This block holds a transformer's four terminals, two at 30 V and two at 400 V. Origin: centre of its underside.

- Support: two shelves with M4 threads at x = ±63, y = 0.
- Copper bars, 3 mm thick and 34 mm long, undersides at z = 18: 16.8 mm wide at x = −43.5 and −14.5; 11.8 mm wide at x = 14.5 and 43.5.
- M6 screws at y = ±10 in each bar, with loose nuts below (10 mm across flats, 5.2 mm high). Screw tips reach z = 6.5.
- Cable lugs: 17 mm wide on the wide bars, 10 mm on the others, where the washers are 12 mm across.
- Two snap covers rest at z = 34. Their barbs reach in to y = ±17.7 and hook under z = 32, at x = −53.25, −4.75, 7.25 and 50.75.
- A marker strip, 103.2 × 5 × 1 mm, lies along the top.

Leads hang behind y = 19. Screws are tightened to 3 N·m. UL 94 V-0. 1,500 a year.

So many pockets and walls in one insulating piece call for injection moulding, in glass-filled PA6 V0, with 1° of draft.

A 2.4 mm spine along the middle holds the bars down. They slide in through windows 3.4 mm high, and their screws then lock them. Nut pockets 10.4 mm across at the top leave 0.1 to 0.2 mm at each flat, so the nuts cannot turn; small ribs keep a loose nut up to its screw. The pocket floor at z = 5.5 clears the screw tips by 1 mm.

Partitions make bays 17.6 mm clear for the wide lugs and 12.6 mm for the others, with an empty bay between poles. Noses at y = ±18.3 give the covers' barbs about 0.6 mm to hook under. Slides in the tool form the noses' undersides and the sunken side panels.

The fixing screws sit in wells at the sloping ends, on pads 4 mm thick. The underside is cored to keep the walls even. A groove on top takes the marker strip.

The model, in build123d:

```python
"""Terminal block."""

from build123d import *

PLAY = 0.2
BAYS, PITCH, POLES = 7, 14.5, (0, 2, 4, 6)
BLOCK_L = 136
BLOCK_D = 36
BLOCK_H = 34
WALL, PARTITION, RIB_W, CORNER_R, DRAFT = 2, 2.6, 3.4, 0.8, 1
PLINTH_H, RECESS, PAD_H, GUSSET_X, GUSSET_H, FIXING_X = 7, 1, 4, 57, 28, 63
SEAT_Z, NUT_FLOOR, POCKET_W, SPINE = 18, 5.5, 12.2, 2.4
NOSE_Y, NOSE_Z = 18.3, 32
WIDEN = 2.5
BAR_T = 3
SCREW_Y = 10
MARKER_W, MARKER_T = 5, 1
COVER_D = 40
BARB = 0.8
BAY_X = [(i - (BAYS - 1) / 2) * PITCH for i in range(BAYS)]
POLE_X = [BAY_X[i] for i in POLES]
POLE_W = [PITCH + 2 * WIDEN] * 2 + [PITCH] * 2
PARTITION_X = [x + side * w / 2 for x, w in zip(POLE_X, POLE_W) for side in (-1, 1)]
ROW_L, ROW_X = BAYS * PITCH + WIDEN, -WIDEN / 2
M4_CLEAR = 4.5
M6_AF = 10
NUT_H = 5.2
HANGING = (Align.CENTER, Align.CENTER, Align.MAX)


def block_coring():  # hollows under the bays, and windows that open the spine for the bars
    with BuildPart() as coring:
        for x in BAY_X:
            with BuildSketch(), Locations((x, 0)):
                Rectangle(POCKET_W, BLOCK_D - 2 * (RECESS + WALL))
            extrude(amount=(NUT_FLOOR if x in POLE_X else SEAT_Z) - WALL, taper=DRAFT)
        for x, w in zip(POLE_X, POLE_W):
            with BuildSketch(), Locations((x, 0)):
                Rectangle(w - 1.5, SPINE + 0.8)
            extrude(amount=SEAT_Z + BAR_T + 2 * PLAY, taper=DRAFT)
    return coring.part


def partition():
    """A wall between two bays, with a nose at each side for the cover."""
    with BuildPart() as wall:
        with BuildSketch():
            Rectangle(PARTITION, COVER_D)
        extrude(amount=BLOCK_H, taper=DRAFT)
        with BuildSketch(Plane.YZ):
            Polygon((0, NOSE_Z), (NOSE_Y, NOSE_Z), (NOSE_Y - 0.1, NOSE_Z + 0.6), (NOSE_Y - BARB, BLOCK_H), (0, BLOCK_H), align=None)
            mirror(about=Plane.YZ)
        extrude(amount=PARTITION, both=True, mode=Mode.INTERSECT)
        with BuildSketch():
            Rectangle(PARTITION, BLOCK_D)
        extrude(amount=BLOCK_H, taper=DRAFT)
    return wall.part


SIDES = LEFT, RIGHT = -1, 1

nuts = [(x, side * SCREW_Y) for x in POLE_X for side in SIDES]
with BuildPart() as block:
    with BuildSketch():
        Rectangle(BLOCK_L, BLOCK_D)
    extrude(amount=GUSSET_H, taper=DRAFT)
    with BuildSketch(Plane.XZ):  # plinth and sloping ends
        Polygon((0, 0), (BLOCK_L / 2, 0), (BLOCK_L / 2, PLINTH_H), (GUSSET_X, GUSSET_H), (0, GUSSET_H), align=None)
        mirror(about=Plane.YZ)
        with Locations((ROW_X, PLINTH_H)):
            Rectangle(ROW_L, GUSSET_H, align=(Align.CENTER, Align.MIN), mode=Mode.SUBTRACT)
    extrude(amount=BLOCK_D, both=True, mode=Mode.INTERSECT)
    with BuildSketch(Plane.XY.offset(PAD_H)), Locations((ROW_X, 0)), GridLocations(ROW_L + BLOCK_D + 1, 0, 2, 1):
        Rectangle(BLOCK_D, BLOCK_D - 2 * PARTITION)  # wells for the fixing screws
    extrude(amount=GUSSET_H, taper=-DRAFT, mode=Mode.SUBTRACT)
    with BuildSketch():
        with Locations((ROW_X, 0)):
            Rectangle(ROW_L, BLOCK_D - 2 * RECESS)
        with GridLocations(PITCH, 0, BAYS + 1, 1):  # ribs between the sunken panels
            Rectangle(RIB_W, BLOCK_D)
    extrude(amount=SEAT_Z, taper=DRAFT)
    with BuildSketch(Plane.XY.offset(SEAT_Z)), Locations((ROW_X, 0)):  # the spine holds the bars down
        Rectangle(ROW_L, SPINE)
    extrude(amount=BLOCK_H - SEAT_Z, taper=DRAFT)
    wall = partition()
    with Locations((PARTITION_X[0], 0), (PARTITION_X[-1], 0)):
        add(wall)
    with Locations([(x, 0) for x in PARTITION_X[1:-1]]):
        add(wall.split(Plane.XY.offset(SEAT_Z)))
    with BuildSketch(Plane.XY.offset(SEAT_Z)), Locations(nuts):
        RectangleRounded(POCKET_W, M6_AF + 2 * PLAY, CORNER_R)  # pockets that keep the nuts from turning
    extrude(amount=NUT_FLOOR - SEAT_Z, taper=DRAFT, mode=Mode.SUBTRACT)
    with BuildSketch(Plane.XY.offset(NUT_FLOOR)), Locations(nuts), GridLocations(0, M6_AF - 1, 1, 2):
        Rectangle(WALL / 2, WALL)  # ribs that hold a loose nut up to its screw
    extrude(amount=SEAT_Z - NUT_H - 2 * PLAY - NUT_FLOOR, taper=DRAFT)
    add(block_coring(), mode=Mode.SUBTRACT)
    with Locations((ROW_X, 0, BLOCK_H)):
        Box(ROW_L, MARKER_W + 2 * PLAY, MARKER_T + PLAY, align=HANGING, mode=Mode.SUBTRACT)
    with GridLocations(2 * FIXING_X, 0, 2, 1):
        Hole(M4_CLEAR / 2)

result = block.part
```
